To switch a rocker back, a motor-driven arm pulls on a loop of thread. This small pad anchors that loop on the rocker. The owner sticks it on and hooks the loop over the arm.

Datum: centre of the pad's underside, loop leaving toward -x; mm.

- Loop: tied nylon line, 0.35 thick, 6.5 wide and 23.5 long between centre lines, with round ends. About 12 must hang free beyond the pad.
- Double-sided foam tape, 13.4 x 13.4 with R2.7 corners and 1 thick, covers the underside to 0.3 from its edge and sticks to the rocker. It also closes whatever holds the loop.
- Rocker: flat area at least 16 x 16.

The arm pulls with up to 10 N, or 16 N if its motor stalls, a few times a day, roughly square to the rocker. The pad is handled, visible and used indoors. One goes with each of 500,000 units a year.

The loop must not depend on glue, so the pad holds it by shape. A groove 1 mm wide and 0.45 mm deep runs round an island on the underside. A pull draws the line against the island's end, and the tape only keeps it from dropping out.

The pad is 14 x 14 mm, which uses most of the rocker's flat area. Tape area is what matters, and the groove takes 27 of the tape's 173 mm² from its bond to the pad. On the 146 mm² left, with a section modulus of about 310 mm³, 10 N at the pad's edge gives about 10/146 + 10 x 7/310 = 0.29 MPa at the tape's edge, and 16 N about 0.47 MPa. That is high for foam tape, so peeling has to be tested.

At 1.4 mm thick, 0.95 mm of material remains above the groove. Corners of R3 and a rounded top edge suit a part that fingers touch. It is injection moulded in ABS, and the groove needs no slide because it opens downward and out through one edge.

The model, in CadQuery:

```python
"""Rocker pad."""

import cadquery as cq

COVER_DRAFT = 2
PAD_W = 14
PAD_R = 3
PAD_T = 1.4
PAD_EDGE_R = 0.4
LOOP_D, LOOP_W, LOOP_OUT = 0.35, 6.5, 12
LOOP_IN, LOOP_GROOVE_W, LOOP_GROOVE_DEEP = 11.5, 1, 0.45  # the loop goes round an island under the pad


def loop_outline(grow=0.0):
    """The pull loop in plan, about the pad's middle; it stands out toward -x."""
    return (
        cq.Workplane("XY")
        .center((LOOP_IN - LOOP_OUT - PAD_W) / 2, 0)
        .slot2D(LOOP_IN + LOOP_OUT + 2 * grow, LOOP_W + 2 * grow)
    )


pad = (
    cq.Workplane("XY")
    .placeSketch(cq.Sketch().rect(PAD_W, PAD_W).vertices().fillet(PAD_R))
    .extrude(PAD_T, taper=COVER_DRAFT)
    .faces(">Z")
    .edges()
    .fillet(PAD_EDGE_R)
)

# Groove for the loop, which the tape closes
groove = (
    loop_outline(LOOP_GROOVE_W - LOOP_D / 2)
    .extrude(LOOP_GROOVE_DEEP)
    .cut(loop_outline(-LOOP_D / 2).extrude(LOOP_GROOVE_DEEP))
)

result = pad.cut(groove)
```
